Front cover of an indoor 600 V switch box, hinged at one short end. Positions run from the cover's centre: x across, y away from the hinges.

- Closes over a box 185 x 375 mm outside, with 1 mm hinge leaves on its end wall. No gasket.
- Carries the handle's 20 mm bush at (-25.5, 36). The bush's hardware hangs 17.1 mm below the outer face there. In the box, a stud on the same axis ends 13 mm below the main skin.
- A bracket lies flat under that spot. Its two flanges, 50 x 2.5 mm, 93 over, 4 mm inside bends, stand out through the cover.
- A latch at x 84 to 87 catches an edge at y 155.5 and swings back to y 127.8.
- A 14 mm slotted screw head at (0, 145) must be reachable.
- A lifting tab's 12 x 2 mm tenon enters at (-85, 36).
- An 86 x 80 mm nameplate, centred at (19, 36), is held by 3 mm rivets at (57, 1) and (57, 71).
- 150 N may pull at the free edge.
- 3,000 a year.

The handle's hardware decides the shape. It hangs 17.1 mm down over a stud that ends 13 mm down, so the sheet there must rise more than 4.1 mm. A panel 9 mm high with a field sunk 2 mm lifts it 7 mm and leaves 2.9 mm clear.

The cover is 1.5 mm DC01, a soft sheet that presses well. A laser-cut blank goes into one tool that wipes down four flanges and embosses the panel. The openings are laser-cut after pressing: the bracket's slots end 0.3 mm from the field's bend and the latch slot ends 3.1 mm from the skirt's bend, so in the blank they would be pulled out of shape. Notched corners and 38 degree panel walls avoid a deep draw.

At 190 x 380 mm outside, it leaves 1 mm a side over the box, which the hinge leaf fills. The 14 mm skirt overlaps the walls in place of a gasket.

The bracket's slots are 6.9 mm wide, to swallow its bends as well as its flanges, so it lies flat against the sheet. The latch slot is 7 x 28 mm. The 12 mm release hole admits a screwdriver but is smaller than the screw's head. How the sheet bears the 150 N is still to be tested.

The part in CadQuery (millimetres):

```python
"""Cover. The skirt is four flanges, notched at the corners."""

from math import radians, tan
import cadquery as cq

COVER_W, COVER_L, EDGE_R = 190, 380, 2.4
SKIRT = 14
SHEET = 1.5
STRAP = 2.5
CORNER_GAP = 0.15
PIVOT = cq.Vector(-25.5, 36)
PANEL, PANEL_H, PANEL_SLOPE, PANEL_R = (136, 105), 9, 38, 8
FIELD, FIELD_DEPTH = (126, 95), 2
DIMPLE, DIMPLE_D, DIMPLE_DEPTH = (-56, -70.5), 7, 0.4
RELEASE, RELEASE_HOLE = (0, 145), 12
LATCH_SLOT, LATCH_SLOT_AT = (7, 28), (86, 141.5)
TAB_X = -85
TAB_T = 2
TENON = 12
LOCK_W = 50
LOCK_SPAN = 93
LOCK_R = 4  # inside the lock bracket's bends
NAME_RIVETS = [(57, PIVOT.y + 35), (57, PIVOT.y - 35)]
GLAND_D = 20


def cover_form(under, depth):
    """All that lies more than `under` below the cover's outer skin."""
    shift = under * tan(radians(PANEL_SLOPE / 2))
    run = 1 / tan(radians(PANEL_SLOPE))
    panel = (
        cq.Workplane("XY", origin=(0, PIVOT.y, -under))
        .rect(*[size + 2 * (PANEL_H * run - shift) for size in PANEL])
        .extrude(PANEL_H, taper=90 - PANEL_SLOPE)
        .edges("not #Z")
        .fillet(PANEL_R - under)
    )
    field = (
        cq.Workplane("XY", origin=(0, PIVOT.y, PANEL_H - under))
        .rect(*[size + 2 * (FIELD_DEPTH * run + shift) for size in FIELD])
        .extrude(-FIELD_DEPTH, taper=90 - PANEL_SLOPE)
        .edges("not #Z")
        .fillet(PANEL_R / 2 + under)
    )
    p = (
        cq.Workplane("XY", origin=(0, 0, -under))
        .rect(COVER_W - 2 * under, COVER_L - 2 * under)
        .extrude(under - depth)
        .faces(">Z")
        .edges()
        .fillet(EDGE_R - under)
        .union(panel)
        .cut(field)
    )
    flats = sorted(p.faces("|Z").vals(), key=lambda f: f.Center().z)
    bends = flats[1].innerWires()[0].Edges() + flats[2].Edges()
    p = p.newObject(bends).fillet(SHEET + under)
    p = p.faces(">Z").edges().fillet(EDGE_R - under)
    dimple = cq.Solid.makeCone(
        DIMPLE_D / 2 - 1, DIMPLE_D / 2, DIMPLE_DEPTH, pnt=cq.Vector(*DIMPLE, -under - DIMPLE_DEPTH)
    )
    return p.cut(cq.Workplane(obj=dimple))


COVER_HOLES = [(*RELEASE, RELEASE_HOLE), (PIVOT.x, PIVOT.y, GLAND_D + 0.5)] + [(x, y, 3.1) for x, y in NAME_RIVETS]
COVER_SLOTS = [(*LATCH_SLOT_AT, *LATCH_SLOT), (TAB_X, PIVOT.y, TAB_T + 0.2, TENON + 0.2)] + [
    (PIVOT.x, PIVOT.y + side * (LOCK_SPAN - STRAP - LOCK_R) / 2, LOCK_W + 1, STRAP + LOCK_R + 0.4) for side in (-1, 1)]

notches = (
    cq.Workplane("XY")
    .rarray(COVER_W, COVER_L, 2, 2)
    .rect(2 * (SHEET + CORNER_GAP), 2 * (SHEET + CORNER_GAP))
    .extrude(-SKIRT)
)
result = cover_form(0, SKIRT).cut(cover_form(SHEET, SKIRT)).cut(notches)

for x, y, d in COVER_HOLES:
    result = result.cut(cq.Workplane("XY", origin=(x, y, -SHEET)).circle(d / 2).extrude(SHEET + PANEL_H))
for x, y, width, length in COVER_SLOTS:
    result = result.cut(cq.Workplane("XY", origin=(x, y, -SHEET)).rect(width, length).extrude(SHEET + PANEL_H))
```
